- Carries scriber and vernier along a height gauge's beam; 3,000 a year.
- Datum: beam centre x 0, y 0; the lower end of this part's channel for the beam z 0, which is 35 mm above the plate at zero.
- Beam: 22 × 6 mm, front rebates 2.5 wide, 0.6 deep; scale visible.
- Base: top at z −3, nose at x −21.
- Scriber: 13 mm deep, touching the plate at zero. M2.5 screws enter 4.5 mm at x −64 and −51.5.
- Vernier plate: 74.5 long, tongue x −14.7 to −11.3, y −3.5 to −1.15; M2 screws from behind at x −13, z 11.25 and 63.25.
- Spring gib on the beam's +x edge: 1.6 mm high, free of the wall; M3 screws at z 11.25 and 63.25, M4 lock at 37.25.
- Feed stud: M2.5, 5 long, into the top at x −19.
- Load: 10 N at x −103.

The scriber must reach the plate while the slider is still above the base, so the arm drops in front of the nose. The jaw's underside is at z −22: 35 mm less the scriber's 13. The arm clears the nose by at least 3 mm, and the jaw runs out to x −73.5 to support both screws.

Cut from a block, this shape would waste about two thirds of it, so it is investment-cast in C45. The channel is open at both ends for milling and grinding.

Its solid wall bears on the beam's scriber side. When locked, the 10 N load, 92 mm from that wall, is resisted over 74.5 mm of length, about 12 N at each end. A front lip on the gib's side runs in one rebate with 0.04 mm of play; a step on the back of the vernier plate runs in the other, and keeps that side on the beam. The front is open over the scale, and a groove 2.5 mm wide takes the vernier's tongue. The jaw is hardened where the scriber seats.

CAD program (build123d, mm):

```python
"""Slider."""

from math import copysign, radians, tan
from build123d import *

M2, M2_5, M3, M4 = 2, 2.5, 3, 4
PITCH = {M2: 0.4, M2_5: 0.45, M3: 0.5, M4: 0.7}  # ISO 261 coarse
CLEARANCE = {M2: 2.4, M2_5: 2.9, M4: 4.5}  # ISO 273 medium
DRILL_POINT = 140
PLAY, GROUND_PLAY = 0.08, 0.04  # on cut and on ground faces, before plating
BEAM_W = 22
BEAM_T = 6
REBATE = 0.6
SCALE_Y = -BEAM_T / 2
REBATE_Y = SCALE_Y + REBATE
LOCK_D = M4
GIB_T = 2
HEAD_T, HEAD_REAR, GIB_WALL = 10, 18.5, BEAM_W / 2 + GIB_T + PLAY
WINDOW = (-4.8, 6.7)
LIP_GAP, LIP_T, LIP_CLEAR_W = 0.2, 0.6, 17.5
LIP_Y = SCALE_Y - LIP_GAP - LIP_T
SLIDER_H, SLIDER_NOSE, SLIDER_BEVEL = 74.5, -22.5, 12
ARMPIT, HEEL, ARM_FOOT, JAW_END = -23.5, -27, -40, -73.5
JAW_Z, JAW_H, ARM_R = -22, 9, 0.8
SLIDER_LOCK, SLIDER_GIB_SCREW = SLIDER_H / 2, 26
KEEP_Y = REBATE_Y - GROUND_PLAY
VERNIER_X = -10
TONGUE_Y = -3.5
GROOVE_X = -15
GROOVE_W = 2.5
VERNIER_SCREWS = [(-13, SLIDER_LOCK + side * SLIDER_GIB_SCREW) for side in (-1, 1)]
VERNIER_BORE_DEPTH = 1.5
FEED_X = -19
STUD_END = M2_5
STUD_TAP = 6
SCRIBER_HOLES = (-64, -51.5)
JAW_TAP, JAW_CSK = 5.5, 4  # countersunk through the hard skin


def corners(x0, y0, x1, y1):
    return [(x0, y0), (x1, y0), (x1, y1), (x0, y1)]


def drilled_depth(depth, pitch):
    return depth + 2 * pitch


def blind_thread(d, depth, pitch):
    """A tapped hole down from z = 0, with its core hole and drill point."""
    core, floor = (d - pitch) / 2, -drilled_depth(depth, pitch)
    with BuildPart() as hole:
        with BuildSketch(Plane.XZ):
            Polygon((0, floor - core / tan(radians(DRILL_POINT / 2))), (core, floor), (core, -depth),
                    (d / 2, -depth), (d / 2, 0), (0, 0), align=None)
        revolve(axis=Axis.Z)
    return hole.part


def back_face(y, places):
    return [Plane((x, y, z), z_dir=(0, 1, 0)) for x, z in places]


def window_side(x, bevel):
    """One side of the opening over the scale: a lip's edge at x, and its bevel."""
    run = (HEAD_T / 2 + LIP_Y + 1) / tan(radians(bevel))
    return [(x + copysign(run, x), -HEAD_T / 2 - 1), (x, LIP_Y), (x, BEAM_T / 2)]


SLIDER_WINDOW = window_side(WINDOW[1], SLIDER_BEVEL) + [(VERNIER_X, BEAM_T / 2), (VERNIER_X, -HEAD_T / 2 - 1)]


def channel(length, window, play):
    """The way for beam and gib: its one lip, on the +x side, bears in the rebate and clears the scale."""
    with BuildPart() as way:
        with BuildSketch():
            Polygon(*corners(-BEAM_W / 2, REBATE_Y - play, GIB_WALL, BEAM_T / 2), align=None)
            Polygon(*corners(-LIP_CLEAR_W / 2, SCALE_Y - LIP_GAP, LIP_CLEAR_W / 2, 0), align=None)
            Polygon(*window, align=None)
        extrude(amount=length)
    return way.part


def rear_face(*heights):
    return [Plane((HEAD_REAR, 0, z), z_dir=(1, 0, 0)) for z in heights]


def slider_outline(stock=0):
    """stock: what is left for grinding on the scriber's seat, under the jaw."""
    top, under = JAW_Z + JAW_H, JAW_Z - stock
    with BuildSketch() as outline:
        Polygon((HEAD_REAR, 0), (HEAD_REAR, SLIDER_H), (SLIDER_NOSE, SLIDER_H), (ARM_FOOT, top),
                (JAW_END, top), (JAW_END, under), (HEEL, under), (ARMPIT, 0), align=None)
        fillet(vertices().filter_by(lambda v: round(v.X, 1) in (ARMPIT, ARM_FOOT)), ARM_R)
    return outline.sketch


with BuildPart() as slider:
    with BuildSketch(Plane.XZ):
        add(slider_outline())
    extrude(amount=HEAD_T / 2, both=True)
    add(channel(SLIDER_H, SLIDER_WINDOW, GROUND_PLAY), mode=Mode.SUBTRACT)
    with BuildSketch():
        Polygon(*corners(GROOVE_X, TONGUE_Y, VERNIER_X, TONGUE_Y + GROOVE_W), align=None)
    extrude(amount=SLIDER_H, mode=Mode.SUBTRACT)
    with Locations(*back_face(HEAD_T / 2, VERNIER_SCREWS)):
        CounterBoreHole(M2 / 2, CLEARANCE[M2] / 2, VERNIER_BORE_DEPTH, HEAD_T / 2 - KEEP_Y)
    with Locations(*rear_face(SLIDER_LOCK)):
        Hole(LOCK_D / 2, HEAD_REAR - GIB_WALL)
    with Locations(*rear_face(SLIDER_LOCK - SLIDER_GIB_SCREW, SLIDER_LOCK + SLIDER_GIB_SCREW)):
        Hole(M3 / 2, HEAD_REAR - GIB_WALL)
    with Locations((FEED_X, 0, SLIDER_H)):
        add(blind_thread(STUD_END, STUD_TAP, PITCH[STUD_END]), mode=Mode.SUBTRACT)
    with Locations(*[Plane((x, 0, JAW_Z), z_dir=(0, 0, -1)) for x in SCRIBER_HOLES]):
        add(blind_thread(M2_5, JAW_TAP, PITCH[M2_5]), mode=Mode.SUBTRACT)
        CounterSinkHole(M2_5 / 2, JAW_CSK / 2, JAW_TAP, counter_sink_angle=90)

result = slider.part
```
